Under the back of a waffle maker a compartment with mains splices is open downward and needs closing. Datum: worktop z = 0, plate centre x = y = 0, y back.

- Compartment: walls end at z = 3.5; outside x = ±33, y = 53 to 127; opening x = ±30.8, y = 55 to 125.
- Bosses for 2.9 mm tapping screws end at z = 6.5, at (±24.5, 84).
- A cord grommet, 11 mm across, sits in a notch in the left wall at y = 109, z = 14; the notch is open below.
- Four splices, 7 mm across and 12 mm apart, lie at y = 57 to 72 and must stay above z = 7.5.
- A 7.5 mm cord is wound round the compartment and must not slip off.
- The opened iron needs rear support at y = 140 or beyond: 70 N in all, on bought pads 8 mm across and 1.5 mm high.
- Stored on end, the iron rests on this part at y = 148.
- Spills run across the worktop.

100,000 a year.

This lid is also a foot, a cord guard and a stand, so I make it one plate 2.5 mm thick and 88 mm wide, from y = 42 to 148. It is injection moulded in PBT-GF30 V0, which is stiff and does not feed a fire beside the splices.

The plate overhangs the compartment all round, and that brim keeps the cord on. Behind, it forms a tail with recesses for the pads at y = 142. They push the tail up against the compartment's rear wall, 15 mm away, so the screws carry little: 70 × 15 × 6 / (88 × 2.5²) ≈ 11 MPa.

A kerb 2.5 mm high fits inside the walls and keeps spills out. Two 3 mm drains let out what still gets in. Two ribs lift the splices to z = 7.5, above any puddle, and an upright tab closes the notch under the grommet. The screw heads sit in recesses, clear of the worktop. Everything stands straight up, so the mould needs no slides.

CAD program (FreeCAD, mm):

```python
"""Wiring cover. Its brim keeps the wound cord on the pod; its tail carries the rear pads under the open lid"""

from math import radians, tan

import FreeCAD as App
import Part
from FreeCAD import Vector

SPLICE_PITCH = 12
SPLICE_Y = 72
SPLICE_Z = 7.5
STAND_Y = 148
FOOT_Z = 1
POD_X, POD_FRONT, POD_BACK, POD_Z, WRAP_LIP = 34, 52, 128, 3.5, 10  # wiring compartment, third foot and cord wrap
CORD_Y = 109
CORD_Z = 14
CORD_HOLE = 11
COVER_SCREWS, COVER_SEAT, COVER_DRAINS = [(24.5, 84), (-24.5, 84)], 4.5, [(20, 118), (0, 118)]
PADS, PAD_D, PAD_H = [(47, -67), (-47, -67), (36, 142), (-36, 142)], 8, 1.5
TAPPING_CLEAR = 3.4


def slope(angle):
    return tan(radians(angle))


def pegs(places, d, z0, z1, draft=2.0):
    """Round bosses or cored holes: d across at z0, growing by the draft toward z1."""
    h = abs(z1 - z0)
    up = Vector(0, 0, 1 if z1 > z0 else -1)
    return Part.makeCompound(
        [Part.makeCone(d / 2, d / 2 + h * slope(draft), h, Vector(x, y, z0), up) for x, y in places]
    )


def outline(x, y, w, l, z, r):
    """A w by l rectangle centred on x, y, with its corners rounded by r."""
    dx, dy = w / 2 - r, l / 2 - r
    corners = [Vector(x + sx * dx, y + sy * dy, z) for sx, sy in ((1, 1), (-1, 1), (-1, -1), (1, -1))]
    if not r:
        return Part.makePolygon(corners + corners[:1])
    arcs = [Part.makeCircle(r, c, Vector(0, 0, 1), 90 * i, 90 * (i + 1)) for i, c in enumerate(corners)]
    edges = []
    for arc, following in zip(arcs, arcs[1:] + arcs[:1]):
        edges += [arc, Part.makeLine(arc.Vertexes[-1].Point, following.Vertexes[0].Point)]
    return Part.Wire(edges)


def block(x, y, w, l, z0, z1, draft=1.0, r=0.0):
    """A drafted block: w by l at z0, growing toward z1."""
    sections = []
    for z, grow in ((z0, 0), (z1, abs(z1 - z0) * slope(draft))):
        sections.append(outline(x, y, w + 2 * grow, l + 2 * grow, z, r + grow if r else 0))
    return Part.makeLoft(sections, True, True)


front, middle, kerb = POD_FRONT - WRAP_LIP, (POD_FRONT + POD_BACK) / 2, POD_Z + 2.5
cover = (
    block(0, middle, 2 * POD_X - 7.2, POD_BACK - POD_FRONT - 7.2, POD_Z, kerb, -2, 4.5)  # a kerb inside the pod's walls keeps spills out
    .cut(block(0, middle, 2 * POD_X - 10.8, POD_BACK - POD_FRONT - 10.8, POD_Z, kerb, 2, 2.7))
    .fuse(block(0, (front + STAND_Y) / 2, 2 * (POD_X + WRAP_LIP), STAND_Y - front, POD_Z, FOOT_Z, -2, 6))
    .fuse(pegs(COVER_SCREWS, 10, COVER_SEAT + 2, POD_Z))
    .fuse(block(2 - POD_X, CORD_Y, 2, CORD_HOLE - 0.3, CORD_Z - CORD_HOLE / 2, POD_Z))  # holds the grommet in its notch
    .fuse(block(3.5 - POD_X, CORD_Y, 2, CORD_HOLE - 1, kerb, POD_Z))
)
for k in (1.2, 6.5):  # ribs keep the splices off the floor
    cover = cover.fuse(block(0, SPLICE_Y - k, 4 * SPLICE_PITCH, 1.4, SPLICE_Z, POD_Z))
cover = (
    cover.cut(pegs(COVER_DRAINS, 3, POD_Z, FOOT_Z))
    .cut(pegs(COVER_SCREWS, 6.4, COVER_SEAT, 0))
    .cut(pegs(COVER_SCREWS, TAPPING_CLEAR, COVER_SEAT, COVER_SEAT + 2))
    .cut(pegs(PADS[2:], PAD_D + 0.6, PAD_H, 0))
)

result = cover.removeSplitter()
Part.show(result)
```
